Two of these uprights carry a cup platform above a lift's bracket, through a drained pan.

- Lower end: stands on the bracket and takes an M6 screw that reaches 9 mm into it.
- Upper end: 256 mm higher, under the platform, with an M6 screw that reaches 10 mm in.
- In between it slides through a wiper in the pan. Wipers are stocked for round rods of 12, 16 and 20 mm.
- The platform has 2 mm of room all round in the deck's opening.
- Loads: 200 N down, and a 20 N nudge sideways at the top; take each on one upright.
- It moves 225 mm at 200 mm/s and gets wet with coffee and milk.
- Yearly need: 300.

Stiffness matters more than strength here, because the platform must not touch the deck. As a cantilever, one 16 mm aluminium rod bends 0.5 mm under 20 N. A 12 mm rod would bend 1.6 mm and use most of the 2 mm gap. At 16 mm the buckling load is about 8 kN, against 200 N.

The stem is plain 6061-T6 bar, faced to 256 mm, chamfered and tapped on a lathe. Its diameter stays constant between the chamfers, and neither of them reaches the wiper in use, so the wiper seals over the whole stroke. The surface is left bare, so its wear under the wiper is to be tested. Sharp edges at the ends can cut the wiper's lip when the stem is pushed through it. Both ends therefore have a 1 mm x 45° chamfer, which enters the lip at 14 mm and spreads it to 16 mm.

Both ends have an M6 thread 14 mm deep in a 16 mm hole. That is deeper than either screw reaches, and leaves 5 mm of wall round the thread, or 4 mm at the chamfered end faces. With both ends alike, it can't be fitted upside down.

CAD program (build123d, mm):

```python
"""Lift stem."""

from functools import cache
from build123d import *

PITCH = {3: 0.5, 4: 0.7, 5: 0.8, 6: 1}
TAP_DEPTH = 7
DRILL_DEPTH = 8
POST_THREAD = (14, 16)
DECK = 860
BRACKET_Z = 595
BRACKET_T = 3
PLATFORM_T = 6
STEM_D = 16
STEM_LEAD = 1  # chamfer that spreads the wiper's lip
ADD, SUB = Mode.ADD, Mode.SUBTRACT
STANDING = (Align.CENTER, Align.CENTER, Align.MIN)
MIDDLE = [(0, 0)]


def rod(d, z0, z1, at=MIDDLE, mode=ADD):
    with Locations(*[(x, y, min(z0, z1)) for x, y in at]):
        Cylinder(d / 2, abs(z1 - z0), align=STANDING, mode=mode)


def blind_thread(m, z, at, depth=TAP_DEPTH, drilled=DRILL_DEPTH, way=-1, mode=SUB):
    rod(m, z, z + way * depth, at, mode)
    rod(m - PITCH[m], z, z + way * drilled, at, mode)


STEM_LEN = DECK - PLATFORM_T - BRACKET_Z - BRACKET_T


@cache
def make_lift_stem():
    with BuildPart() as part:
        rod(STEM_D, 0, STEM_LEN)
        chamfer(part.edges().filter_by(GeomType.CIRCLE), STEM_LEAD)  # both ends
        blind_thread(6, 0, MIDDLE, *POST_THREAD, 1)
        blind_thread(6, STEM_LEN, MIDDLE, *POST_THREAD)
    return part.part


result = make_lift_stem()
```
